The back of a cylindrical lamp has to be closed and hung on its tilting stem. Datums are the lamp's axis and its back face. The lamp's bore is 50.8 mm across at the back. Inside, two bosses with holes for M3 thread-forming screws end 32.5 mm in, 16.5 mm either side and 4 mm below the axis. The stem's 6 mm pivot pin lies 15 mm above the axis and 12 mm in. Its washers leave 3.5 mm for this piece, starting 6.2 mm to one side, and clamp it with 145 N. The stem is about 11 mm wide at the back face and must be stopped, 5.45 mm below the pivot's level, when the lamp points straight down. Leads in a 3.2 mm sleeve pass through, and a pull on them must not reach the LED. It carries 12 N, or 10 N sideways at the front, 90 mm in. 300,000 a year.

Cheek, plate and long screw wells make one aluminium die casting, strong enough for the joint and light on the stem.

The plate is 3.5 mm thick and 50 mm across, to drop into the bore. A slot 12.2 mm wide lets the stem swing, and its round end is the stop.

A cheek 15 mm wide at its foot stands inside and carries the pivot. Friction needs flat, parallel faces, so both are milled to 3.5 mm, the hole is drilled to 6.1 mm, and the paint is kept off. The sideways push of 10 N bends its foot with 10 x 86.5 = 865 N·mm: on 30.6 mm³, 28 MPa.

Two hollow wells reach in to the bosses and meet them at 32.5 mm. The screw heads seat 30.5 mm deep, out of sight. A 3 mm rib steadies the wells. A notch in it narrows from 3.2 to about 2.6 mm, so the sleeve wedges in and takes the pull.

The part in OpenSCAD (millimetres):

```openscad
// Rear cap.

$fn = 96;
eps = 0.01;

SLEEVE_D = 3.2;
SHIM_T = 0.5;
PIVOT_D = 6;
EYE_T = 5.7;
CHEEK_T = 3.5;
CHEEK_X = EYE_T + SHIM_T;
CAN_R = 27.8;
BACK_T = 3.5;
REAR_CAP_R = 25;

// knuckle
PIVOT_UP = 15;
PIVOT_IN = 12;
NOTCH_W = 2 * CHEEK_X;
NOTCH_END = 5.45;
CHEEK_R = 6.2;
CHEEK_FOOT = 15;

// the rear cap's screws, wells, bosses and rib
TIES = [[-16.5, -4], [16.5, -4]];
TIE_SEAT = 30.5;
TIE_BOSS = 32.5;
TIE_RIB = 18.5;
WELL_R = 5.6;

// The rear cap's slot; its round end stops the stem when the head points straight down.
module cap_slot() {
    r = NOTCH_W / 2 - 0.1;
    y = PIVOT_UP - NOTCH_END + r;
    hull()
        for (end = [y, y + CAN_R])
            translate([0, end, -eps])
                cylinder(h = BACK_T + 2 * eps, r1 = r, r2 = r - BACK_T * tan(1));
}

module cheek() {
    top = PIVOT_IN + CHEEK_R;
    foot = CHEEK_FOOT / 2;
    fillet = 4;
    // centres of the top fillets, tangent to the top and to the sloped sides
    fillet_z = top - fillet;
    fillet_y = foot - (fillet_z - BACK_T) / tan(84) - fillet / sin(84);

    translate([CHEEK_X, 0, 0])
        rotate([90, 0, 90])
            linear_extrude(CHEEK_T)
                difference() {
                    hull() {
                        translate([PIVOT_UP - foot, BACK_T - eps])
                            square([2 * foot, eps]);
                        for (side = [-1, 1])
                            translate([PIVOT_UP + side * fillet_y, fillet_z])
                                circle(fillet);
                    }
                    translate([PIVOT_UP, PIVOT_IN])
                        circle(PIVOT_D / 2 + 0.05);
                }
}

// A cone at each screw, from z1 to z2.
module tie_cones(r1, r2, z1, z2) {
    for (p = TIES)
        translate([p[0], p[1], z1])
            cylinder(h = z2 - z1, r1 = r1, r2 = r2);
}

// A tapered boss at each screw, with a fillet around its foot.
module screw_wells() {
    top_r = 4.6;
    fillet = 0.8;
    steps = 12;
    slope = (WELL_R - top_r) / (TIE_BOSS - BACK_T);
    lean = atan(slope);
    fillet_x = WELL_R - fillet * slope + fillet / cos(lean);

    for (p = TIES)
        translate([p[0], p[1], 0])
            rotate_extrude()
                polygon(concat(
                    [[0, BACK_T - eps], [fillet_x, BACK_T - eps]],
                    [for (i = [0 : steps])
                        let (a = 270 - i * (90 - lean) / steps)
                        [fillet_x + fillet * cos(a), BACK_T + fillet + fillet * sin(a)]],
                    [[top_r, TIE_BOSS], [0, TIE_BOSS]]
                ));
}

// rib that steadies the wells
module rib() {
    length = 2 * TIES[1][0];
    width = 3;
    height = TIE_RIB - BACK_T + eps;
    inset = 2 * height * tan(2);
    translate([0, TIES[0][1], BACK_T - eps])
        linear_extrude(height, scale = [1 - inset / length, 1 - inset / width])
            square([length, width], center = true);
}

// the leads' sleeve is pressed into this notch, which takes the pull off the LED
module notch() {
    notch_foot = SLEEVE_D / 2 - 4.5 / tan(86);
    rotate([90, 0, 0])
        linear_extrude(-2 * TIES[0][1])
            polygon([
                [-SLEEVE_D / 2, TIE_RIB + eps],
                [-notch_foot, TIE_RIB - 4.5],
                [notch_foot, TIE_RIB - 4.5],
                [SLEEVE_D / 2, TIE_RIB + eps]
            ]);
}

module cap() {
    difference() {
        union() {
            difference() {
                cylinder(h = BACK_T, r1 = REAR_CAP_R - 0.1, r2 = REAR_CAP_R, $fn = 192);
                cap_slot();
            }
            cheek();
            screw_wells();
            rib();
        }
        notch();
        tie_cones(4.2, 3.1, -eps, TIE_SEAT);
        tie_cones(1.9, 1.7, TIE_SEAT - eps, TIE_BOSS + eps);
    }
}

cap();
```
